This housing carries one drive wheel of a robot mower and closes the hole in the chassis where the drive goes in. We need 40,000 a year.

z = 0 is the chassis face, z outward along the axle. The chassis has a 60.6 mm bore and four pilot holes for 3.9 mm screws on a 62 mm square. The gearbox face lies at z −4: four 2.9 mm screws on a 50 mm circle, at 45°, and a 31.86 mm spigot 3.8 mm long. The 12 mm shaft arrives from the gearbox side with both bearings pressed on: a 6201 (32 × 10) at z 0 to 10 and a 6001 (28 × 8) at z 32 to 40. A 12 × 22 × 5 lip seal goes outside them. The wheel's hub starts at z 50.

Take 180 N on the wheel at z 72, in any radial direction, and 7 N m of torque reaction. It sits in wet grass and is hosed; the joint to the chassis must be watertight.

The wheel hangs outside both bearings, so the outer one sees 180 × 67 / 31 = 390 N. A moulded body can carry that if the seats stay round and in line. I choose PBT-GF30, which takes up little water and so keeps its press fits.

Moulded seats have draft, so both are bored in one holding, 0.08 mm under the bearings' size. The throat between them is 28.1 mm: the 6001 just passes through it, and the 6201 stops on its shoulder. The outer seat is 0.3 mm deeper than its bearing needs, so only the 6201 locates the shaft.

A 75 mm square flange, 4 mm thick, takes the screws, and four webs brace the tube to it. A 60.3 mm register centres it in the chassis, and a groove 1.5 mm deep squeezes a 62 × 2 O-ring. The body ends at z 48, 2 mm short of the hub.

The part in build123d (millimetres):

```python
"""Drive housing. z = 0 is the face that meets the chassis; sizes that end in _X are measured outward from the mower's middle."""

import math
from build123d import *

CASE_CLEAR = 4.5
BOARD_PILOT = 2.3
BOARD_BOSS = 6.5
BEARING_PRESS = 0.08
PORT_X = 118
DRIVE_SCREW_PITCH = 62
GEARBOX_FACE_X = 114
GEARBOX_PCD = 50
OUTER_BEARING_X = 150
LIP_SEAL_X = 160.5
END_PLAY = 0.3


def tan(degrees):
    return math.tan(math.radians(degrees))


def oblong(w, l, r=0, x=0, y=0):
    """The corners (x, y, radius) of a rectangle."""
    return [(x + a * w / 2, y + b * l / 2, r) for a, b in ((-1, -1), (1, -1), (1, 1), (-1, 1))]


def sketch(corners, grow=0, plane=Plane.XY):
    """A face inside corners (x, y, radius) that run anticlockwise, grown outward by grow."""
    points, turns = [Vector(x, y) for x, y, _ in corners], []
    for k, (point, (_, _, r)) in enumerate(zip(points, corners)):
        come, go = (point - points[k - 1]).normalized(), (points[(k + 1) % len(points)] - point).normalized()
        a, b, hand = Vector(come.Y, -come.X), Vector(go.Y, -go.X), math.copysign(1, come.cross(go).Z)
        mitre = (a + b) / (1 + a.dot(b))
        radius = max(r + hand * grow, 0.3) if r else 0
        centre = point + mitre * (grow - hand * radius)
        turns.append([centre + way * hand * radius for way in (a, mitre.normalized(), b)])
    edges = []
    for k, turn in enumerate(turns):
        edges.append(Edge.make_line(turns[k - 1][2], turn[0]))
        if corners[k][2]:
            edges.append(Edge.make_three_point_arc(*turn))
    return plane * Face(Wire(edges))


def section(*points):
    """A half section (radius, height), to be revolved about z."""
    return Face(Wire.make_polygon([(r, 0, z) for r, z in points]))


class Peg(BasePartObject):
    """A boss or bore, d across at z0, that narrows by its draft towards z1."""

    def __init__(self, d, z0, z1, draft=1, mode=Mode.ADD):
        plane, h = Plane((0, 0, z0), (1, 0, 0), (0, 0, math.copysign(1, z1 - z0))), abs(z1 - z0)
        super().__init__(Solid.make_cone(d / 2, d / 2 - h * tan(draft), h, plane) if draft else Solid.make_cylinder(d / 2, h, plane), mode=mode)


class Pad(BasePartObject):
    """A sketch at z0, extruded to z1 and narrowing by its draft."""

    def __init__(self, corners, z0, z1, draft=1, grow=0, mode=Mode.ADD):
        ends = [sketch(corners, g, Plane.XY.offset(z)).outer_wire() for g, z in ((grow, z0), (grow - abs(z1 - z0) * tan(draft), z1))]
        super().__init__(Solid.make_loft(ends, ruled=True), mode=mode)


CUT, KEEP = Mode.SUBTRACT, Mode.INTERSECT
DRIVE_SCREWS = [(x, y) for x, y, _ in oblong(DRIVE_SCREW_PITCH, DRIVE_SCREW_PITCH)]
HOUSING_SEATS = [(32 - BEARING_PRESS, GEARBOX_FACE_X - PORT_X, 10), (28 - BEARING_PRESS, OUTER_BEARING_X - PORT_X - 1, OUTER_BEARING_X - PORT_X + 8 + END_PLAY)]
HOUSING_LEAD_IN, HOUSING_THROAT = 33, 28.1  # the 6001 just passes the 6201's shoulder
stock = 0

(large, pilot, shoulder), (small, start, floor) = ((d / 2 - stock, *ends) for d, *ends in HOUSING_SEATS)
seal, taper, throat = LIP_SEAL_X - PORT_X, stock / 3, HOUSING_THROAT / 2 - stock
with BuildPart() as housing:
    Pad(oblong(DRIVE_SCREW_PITCH + 13, DRIVE_SCREW_PITCH + 13, 6.5), 0, 4)
    revolve(section((0, 4), (19.2, 4), (19, shoulder + 1), (17.4, shoulder + 5), (16.9, seal), (14.2, seal), (14, seal + 5.5), (0, seal + 5.5)), Axis.Z)
    with BuildPart() as gusset:
        Pad(oblong(72, 2.8), 4, 38, draft=0.6)
        Pad(oblong(2.8, 72), 4, 38, draft=0.6)
        revolve(section((0, 4), (35, 4), (16, 38), (0, 38)), Axis.Z, mode=KEEP)
    revolve(section((27.2, 0), (27.3, pilot), (29.6, pilot), (30.1, pilot + 1), (30.15, 0)), Axis.Z)
    Peg(38, 0, pilot)
    with PolarLocations(GEARBOX_PCD / 2, 4, 45):
        Peg(BOARD_BOSS, 0, pilot)
        Peg(BOARD_BOSS, 4, 7)
        Peg(BOARD_PILOT, pilot, pilot + 9, draft=0.6, mode=CUT)
    revolve(section((31, 0), (33.7, 0), (33.7, 1.5), (31, 1.5)), Axis.Z, mode=CUT)  # groove for O-ring 62 x 2
    revolve(section((0, pilot), (HOUSING_LEAD_IN / 2, pilot), (large, pilot + 1), (large - taper, shoulder), (throat, shoulder), (throat - 1.5 * taper, start), (small - 1.5 * taper, start + 1), (small - 2.2 * taper, floor),
                    (10, floor), (10, seal), (11, seal), (11, seal + 5), (11.4, seal + 5.5), (0, seal + 5.5)), Axis.Z, mode=CUT)
    with Locations(*DRIVE_SCREWS):
        Peg(CASE_CLEAR, 0, 4, draft=0, mode=CUT)

result = housing.part
```
